Between elbow and wrist of a tea-serving robot arm, 400 a year, this link holds both wrist motors and carries 170 N m in bending and 55 N m in twist. Measured back from the wrist axis, a Ø90 reducer flange with a Ø40 spigot and eight M3 on Ø82 sits at 264 mm, and the elbow's Ø102 face seal runs at 283 mm; two crosswise 40 mm square motors, 95 and 82.5 mm long, sit at 176.2 and 116.2 mm on opposite sides, each on a 66 × 40 mm plate with two M4 53 mm apart, with belts outside under covers that close 43 mm from the middle. The 65 mm wide wrist turns between a Ø55 end cap on one side and a Ø52 × 7 bearing on the other, 34 to 41 mm from the middle; a socket plate with four M3 on a 32 mm square sits 154 mm back and 41 mm up, beside two air ports, and everything gets splashed.

This is a hollow beam that ends in a fork, so I sand-cast it in A356 round one core and machine the seats.

At the root a 13.5 mm wall takes the reducer's screws. In bending the worst one sees 4 × 170 / (8 × 0.082) = 1.0 kN, and an M3 tightened to 1.8 N m presses with about 3 kN.

The sides are milled flat at 43 mm and left about 9 mm thick, since they hold the motor plates in 2.5 mm deep pockets. Top and bottom are about 5 mm. Windows let each motor in from its own side.

The fork is 69 mm wide inside, 2 mm clear of the wrist on each side, with cheeks 8.5 mm thick. The two wrist seats must share one axis. The near bore is Ø55 and the far seat Ø52, so the tool reaches the far seat through the near bore in one setting. A 2 mm lip behind the bearing stops it from the outside.

The part in CadQuery (millimetres):

```python
"""Forearm. X runs from the wrist toward the elbow and Z up; the wrist axis lies along Y at X = -355, and the brief's distances back start there."""

import math
import cadquery as cq

FORE = 355
WALL = 5
DRAFT = math.tan(math.radians(1.3))
LEAD = 0.5
SEAM = 1.5
PITCH = {3: 0.5, 4: 0.7}
PIN_DEPTH = 5
TICK_W, TICK_DEPTH = 2.5, 1.5  # zero marks: at an axis's mastering angle, one gauge blade drops into the notches on both sides of its seam
CENTRE = [(0, 0)]


class Side:
    """A flat face square to an axis: the way it looks and where it lies. Spots on it are (x, y), (x, z) or (y, z)."""

    def __init__(self, way, at):
        self.way = way
        self.at = at

    @property
    def sign(self):
        return 1 if self.way[0] == "+" else -1

    @property
    def plane(self):
        name, origin = {"X": ("YZ", (self.at, 0, 0)), "Y": ("XZ", (0, self.at, 0)), "Z": ("XY", (0, 0, self.at))}[self.way[1]]
        return cq.Plane.named(name, origin)

    @property
    def up(self):
        """The way that the face looks, along its plane's normal: XZ looks toward -Y."""
        return -self.sign if self.way[1] == "Y" else self.sign

    def out(self, by):
        return Side(self.way, self.at + by * self.sign)


def polar(r, angle):
    return r * math.cos(math.radians(angle)), r * math.sin(math.radians(angle))


def ring(pcd, count):
    """A bolt circle whose holes straddle the first axis."""
    return [polar(pcd / 2, (k + 0.5) * 360 / count) for k in range(count)]


def shifted(spots, x):
    """Spots, or the circles of an outline, moved along X."""
    return [(a + x, *rest) for a, *rest in spots]


def oblong(a0, a1, b0, b1, r):
    """An outline is a list of circles (a, b, radius), anticlockwise, that a band runs round."""
    return [(a1 - r, b0 + r, r), (a1 - r, b1 - r, r), (a0 + r, b1 - r, r), (a0 + r, b0 + r, r)]


def disc(d, centre=(0, 0)):
    return [(*centre, d / 2)]


def slot(a, b, width):
    return [(*a, width / 2), (*b, width / 2)]


def arcs(circles, inset=0):
    """Start, middle and end of the outline's arc on each circle."""
    circles = [(a, b, r - inset) for a, b, r in circles]
    ways = [math.atan2(q[1] - p[1], q[0] - p[0]) - math.acos(max(-1, min(1, round((p[2] - q[2]) / math.dist(p[:2], q[:2]), 9))))
            for p, q in zip(circles, circles[1:] + circles[:1])]
    found = []
    for (a, b, r), start, end in zip(circles, ways[-1:] + ways[:-1], ways):
        sweep = (end - start) % math.tau
        found.append([(a + r * math.cos(t), b + r * math.sin(t)) for t in (start, start + sweep / 2, end)])
    return found


def outline(side, circles, inset=0):
    sketch = cq.Workplane(side.plane)
    if len(circles) == 1:
        a, b, r = circles[0]
        return sketch.moveTo(a, b).circle(r - inset)
    found = arcs(circles, inset)
    sketch = sketch.moveTo(*found[0][0])
    for (_, middle, end), following in zip(found, found[1:] + found[:1]):
        sketch = sketch.threePointArc(middle, end).lineTo(*following[0])
    return sketch.close()


def lofted(sections, ruled=True):
    """A solid through sections, each (side, outline, inset)."""
    return cq.Solid.makeLoft([outline(*section).val() for section in sections], ruled)


def prism(side, circles, height, inset=0):
    """An outline raised from a side, or sunk into it by a negative height."""
    return outline(side, circles, inset).extrude(height * side.up)


def eased(rows, count):
    """Rows at even steps of their first size, on curves that pass through the given ones and never overshoot them."""
    steps = [b[0] - a[0] for a, b in zip(rows, rows[1:])]
    rates = [[(v - u) / h for u, v in zip(a, b)] for a, b, h in zip(rows, rows[1:], steps)]
    slopes = [rates[0], *([2 * p * q / (p + q) if p * q > 0 else 0 for p, q in zip(a, b)] for a, b in zip(rates, rates[1:])), rates[-1]]
    found = []
    for i in range(count):
        s, k = i * sum(steps) / (count - 1), 0
        while k < len(steps) - 1 and s / steps[k] > 1:
            s, k = s - steps[k], k + 1
        t, h = s / steps[k], steps[k]
        found.append([(1 + 2 * t) * (1 - t) ** 2 * a + t * (1 - t) ** 2 * h * p + t * t * (3 - 2 * t) * b + t * t * (t - 1) * h * q
                      for a, b, p, q in zip(rows[k], rows[k + 1], slopes[k], slopes[k + 1])])
    return found


def spun(profile):
    """A solid of revolution about Z, from its corners (radius, z)."""
    return cq.Workplane("XZ").polyline(profile).close().revolve(360, (0, 0, 0), (0, 1, 0))


def sunk(side, spots, profile):
    """Round tools at the spots, with their Z out of the side."""
    tool, plane = spun(profile).solids().val(), side.plane
    return cq.Compound.makeCompound(
        [tool.moved(cq.Location(cq.Plane(plane.toWorldCoords(spot), plane.xDir, plane.zDir * side.up))) for spot in spots]
    )


def bored(side, spots, d, depth, lead=0, above=0):
    mouth = [(d / 2 + lead, above), *([(d / 2, -lead)] if lead else [])]
    return sunk(side, spots, [(0, above), *mouth, (d / 2, -depth), (0, -depth)])


def tapped(side, spots, m, depth):
    core, floor = round(m - PITCH[m], 1) / 2, depth + 3 * PITCH[m]
    return sunk(side, spots, [(0, 0), (m / 2, 0), (m / 2, -depth), (core, -depth), (core, -floor), (0, -floor - core / math.tan(math.radians(70)))])


class Reducer:
    """Hollow strain-wave unit."""

    def __init__(self, flange_d, flange_t, flange_pcd, screw, count, pilot, bore, sink, bolt, pin, pin_spread):
        self.flange_d = flange_d
        self.flange_t = flange_t
        self.flange_pcd = flange_pcd
        self.screw = screw
        self.count = count
        self.pilot = pilot
        self.bore = bore
        self.sink = sink
        self.bolt = bolt
        self.pin = pin
        self.pin_spread = pin_spread

    @property
    def thread(self):
        """Of the link's tapped holes: the flange's screws bear over 2.7 diameters or more of cast aluminium."""
        return self.bolt - self.flange_t + self.sink + 1

    @property
    def guide_bore(self):
        return min(self.bore - 2 * (GUIDE_GAP + GUIDE_WALL), GUIDE_BORE)

    @property
    def way(self):
        """The link's bore for the mouth of the guide tube."""
        return math.ceil(self.guide_bore) + 2 * (GUIDE_MOUTH + 1)


class Stage:
    """A toothed belt stage: teeth of both pulleys and the belt's length."""

    def __init__(self, small, large, length):
        self.small = small
        self.large = large
        self.length = length

    @property
    def span(self):
        free = self.length - BELT_PITCH * (self.small + self.large) / 2
        step = BELT_PITCH * (self.large - self.small) / math.pi
        return round((free + math.sqrt(free**2 - 2 * step**2)) / 4, 1)


BELT_PITCH = 5
UNIT_20 = Reducer(90, 14, 82, 3, 8, 40, 21, 2.5, 20, 3, 14)
SPIGOT = 4
COLLAR = 3
GUIDE_BORE = 25
GUIDE_WALL = 1.5
GUIDE_GAP = 0.8
GUIDE_MOUTH = 4
J5_STAGE, J6_STAGE = Stage(18, 21, 450), Stage(18, 21, 330)
J4_PIN_WAY = 90 - 180 / UNIT_20.count - UNIT_20.pin_spread
J4_FACE = Side("+X", -91)
J4_TICK_R, J4_TICK_L = 54 + TICK_W / 2 - TICK_DEPTH, 6
ROOT_TICK = slot((0, J4_TICK_R), (0, J4_TICK_R + 3), TICK_W)
MOUNT_SEAT = 22
ROOT = Side("+X", -70.5 - SEAM)
FOREARM = [(-66, 54, 54, 53), (-90, 54, 53.5, 52), (-115, 54, 49, 42), (-145, 53, 43, 25), (-180, 52, 40.5, 13), (-220, 52, 39.7, 9),
           (-265, 52, 37.4, 8), (-FORE, 52, 32, 6)]  # x, half width, half height, corner
ROOT_WALL = 13.5
FOREARM_ROOM = [(J4_FACE.at - ROOT_WALL, 34, 44, 30), (-145, 34, 37.5, 12), (-180, 34, 35.3, 5), (-220, 34, 34.6, 5), (-300, 34, 30, 5)]
CHEEK_R, FORK_HALF, CROTCH_X, CHEEK_TIP = 32, 34.5, -291, (-371, 0, 22)
SCOOP_START, FORK_SCOOP = -345, [(0, -293, 32, 10), (45, -247, 40, 22)]  # it opens the crotch above and below: height, x, half width, corner
SEAT_HALF, SEAT_START = 43, -94
NEAR_SEAT, FAR_SEAT = Side("-Y", -SEAT_HALF), Side("+Y", SEAT_HALF)
FORE_LINE_SEAT, FORE_LINE_AT = Side("-Z", -40), (-226, 20)
FORE_HOLES = [(-108, 0), *((x, way * z) for x, z in ((-254, 30), (-333, 27.5)) for way in (1, -1))]
WRIST = (-FORE, 0)
J5_MOTOR_X, J6_MOTOR_X = J5_STAGE.span - FORE, J6_STAGE.span - FORE  # the motors lie crosswise
MOTOR_PLATE_SLOTS = [(-26.5, 0), (26.5, 0)]
MOTOR_PLATE_SINK = 2.5
MOTOR_WINDOW, MOTOR_NOTCH = oblong(-22, 22, -22, 22, 4), oblong(-10, 26, 10, 31.5, 4)  # a motor passes with its plugs on
SERVICE_WINDOW = oblong(-143, -116, -19, 6, 6)
FORE_TIE_HOLES = [(-135, 11), (-135, 20)]
SOCKET_FACE = Side("+Z", 41)
SOCKET_X = -201
SOCKET_PAD = oblong(-23.5, 23.5, -23.5, 23.5, 4)
SOCKET_HOLES, SOCKET_WINDOW = [(x, y) for x in (-16, 16) for y in (-16, 16)], 28
AIR_SEAT = Side("+Z", 40)
AIR_PORTS = [(-167, 28), (-155, 28)]
AIR_BOSS = 9
AIR_STEM = 8
AIR_NUT = 10.5
ROOT_PLUG_X, ROOT_PLUG_ANGLE = -85, -10
WRIST_R = 31
WRIST_HALF = 32.5
SUPPORT = (40, 52, 7)
PRESS = 0.01
J5_CAP_D = 55
J5_CAP_HOLES = [(x, z) for x in (34, 50) for z in (-7, 7)]
FAR_CHEEK, SUPPORT_LIP = Side("-Y", FORK_HALF), 48
SUPPORT_START, SUPPORT_START_L, SUPPORT_END = SUPPORT[1] + 0.2, 1.2, WRIST_HALF + 1.5 + SUPPORT[2]
FORK_TICK = slot((-FORE, FORK_HALF - 2), (-FORE, FORK_HALF + 3), TICK_W)
J5_TICK_FLOOR = Side("+Z", WRIST_R - TICK_DEPTH)


def forearm_loft(rows, count):
    return lofted([(Side("+X", x), oblong(-w, w, -h, h, r), 0) for x, w, h, r in eased(rows, count)], ruled=False)


def fork_slot():
    """The slot between the cheeks, which widens both ways from the parting."""
    high = FORK_SCOOP[1][0] - 1
    return lofted([(Side("+Z", z), oblong(-420, CROTCH_X, -FORK_HALF, FORK_HALF, 5), -abs(z) * DRAFT) for z in (-high, 0, high)])


def fork_scoop():
    """The scoop with round corners on both sides of the parting."""
    def scoop(z, x, half, corner):
        start = FORK_HALF - 3 - corner
        return Side("+Z", z), [(x - corner, corner - half, corner), (x - corner, half - corner, corner), (SCOOP_START, start, corner), (SCOOP_START, -start, corner)], 0

    (_, *middle), (high, *mouth) = FORK_SCOOP
    return lofted([scoop(-high, *mouth), scoop(0, *middle), scoop(high, *mouth)])


def crotch_wall():
    """The wedge that the core leaves to the wall behind the scoop."""
    (_, middle, *_), (high, mouth, *_) = FORK_SCOOP
    rows = [(-high, mouth), (-3, middle + 3), (3, middle + 3), (high, mouth)]
    return lofted([(Side("+Z", z), oblong(-420, x + 1.4 * WALL, -SEAT_HALF, SEAT_HALF, 5), -abs(z) * DRAFT) for z, x in rows])


def motor_bay(x, way):
    """Pocket and tapped holes for a wrist motor's plate, and the notch that its sockets and plugs pass."""
    notch = [(a, way * b, r) for a, b, r in MOTOR_NOTCH][::way]
    return shifted(oblong(-35, 35, -20.5, 20.5, 6), x), shifted(MOTOR_PLATE_SLOTS, x), shifted(notch, x)


MOTOR_BAYS = [(NEAR_SEAT, *motor_bay(J5_MOTOR_X, -1)), (FAR_SEAT, *motor_bay(J6_MOTOR_X, 1))]
FORE_WINDOWS = [SERVICE_WINDOW, *(shifted(MOTOR_WINDOW, x) for x in (J5_MOTOR_X, J6_MOTOR_X))]
SOCKET_SEAT = shifted(SOCKET_PAD, SOCKET_X)


def forearm_form():
    line_pad = cq.Solid.makeCone(
        MOUNT_SEAT / 2, MOUNT_SEAT / 2 - 0.2, 2, cq.Vector(*FORE_LINE_AT, FORE_LINE_SEAT.at + 2), cq.Vector(0, 0, -1)
    )
    return (
        cq.Workplane(obj=forearm_loft(FOREARM, 16))
        .union(prism(Side("+Y", -50), [(*WRIST, CHEEK_R), CHEEK_TIP], 100, 0.1))
        .cut(fork_slot())
        .cut(fork_scoop())
        .union(lofted([(SOCKET_FACE.out(-3), SOCKET_SEAT, -0.5), (SOCKET_FACE, SOCKET_SEAT, -0.2)]))
        .union(line_pad)
    )


def forearm_room():
    room = cq.Workplane(obj=forearm_loft(FOREARM_ROOM, 10)).cut(crotch_wall())
    for seat, _, holes, _ in MOTOR_BAYS:
        for spot in holes:
            room = room.cut(prism(seat.out(-3), disc(10, spot), -14))
    return room.cut(prism(AIR_SEAT, slot(*[(x, y + 2) for x, y in AIR_PORTS], 16), -AIR_BOSS))


part = forearm_form().cut(forearm_room())

# The seat of a reducer's output flange: pilot bore, way for the harness, tapped holes and pin hole
part = (
    part.cut(prism(ROOT, disc(120), 8))
    .cut(bored(ROOT, CENTRE, UNIT_20.flange_d + 2, ROOT.at - J4_FACE.at, LEAD))
    .cut(bored(J4_FACE, CENTRE, UNIT_20.pilot, SPIGOT + COLLAR, LEAD))
    .cut(bored(J4_FACE, CENTRE, UNIT_20.way, ROOT_WALL + 2))
    .cut(tapped(J4_FACE, ring(UNIT_20.flange_pcd, UNIT_20.count), UNIT_20.screw, UNIT_20.thread))
    .cut(bored(J4_FACE, [polar(UNIT_20.flange_pcd / 2, J4_PIN_WAY)], UNIT_20.pin, PIN_DEPTH))
    .cut(prism(ROOT, ROOT_TICK, -J4_TICK_L))
)

for seat, plate, holes, notch in MOTOR_BAYS:
    part = part.cut(prism(seat, oblong(-420, SEAT_START, -60, 60, 5), 15))
    for window in (*FORE_WINDOWS, notch):
        part = part.cut(prism(seat, window, -17))
    part = (
        part.cut(prism(seat, plate, -MOTOR_PLATE_SINK))
        .cut(tapped(seat.out(-MOTOR_PLATE_SINK), holes, 4, 8.5))
        .cut(tapped(seat, FORE_HOLES, 3, 5))
    )

part = (
    part.cut(tapped(NEAR_SEAT, FORE_TIE_HOLES, 3, 6.5))
    .cut(bored(NEAR_SEAT, [WRIST], J5_CAP_D, 12, LEAD))
    .cut(bored(NEAR_SEAT, shifted(J5_CAP_HOLES, -FORE), 4, 12))
    .cut(bored(FAR_CHEEK, [WRIST], SUPPORT[1] - PRESS, SUPPORT_END - FORK_HALF, above=1))
    .cut(bored(FAR_CHEEK, [WRIST], SUPPORT_START, SUPPORT_START_L, above=1))  # the bearing starts square in this step
    .cut(bored(FAR_SEAT, [WRIST], SUPPORT_LIP, 12))
    .cut(prism(J5_TICK_FLOOR, FORK_TICK, 4))
    .cut(bored(FORE_LINE_SEAT, [FORE_LINE_AT], 4, 7))
    .cut(bored(SOCKET_FACE, [(SOCKET_X, 0)], SOCKET_WINDOW, 9))
    .cut(bored(SOCKET_FACE, shifted(SOCKET_HOLES, SOCKET_X), 3, 9))
    .cut(bored(AIR_SEAT, AIR_PORTS, AIR_NUT + 1, 0, above=5))
    .cut(bored(AIR_SEAT, AIR_PORTS, AIR_STEM + 0.2, AIR_BOSS + 1))
)

root_plug = (
    spun([(0, 4), (5.5, 4), (5.5, 0), (3, 0), (3, -9), (0, -9)])
    .translate((0, 0, FOREARM[0][1] - 1))
    .rotate((0, 0, 0), (1, 0, 0), ROOT_PLUG_ANGLE)
    .translate((ROOT_PLUG_X, 0, 0))
)

result = part.cut(root_plug)
```
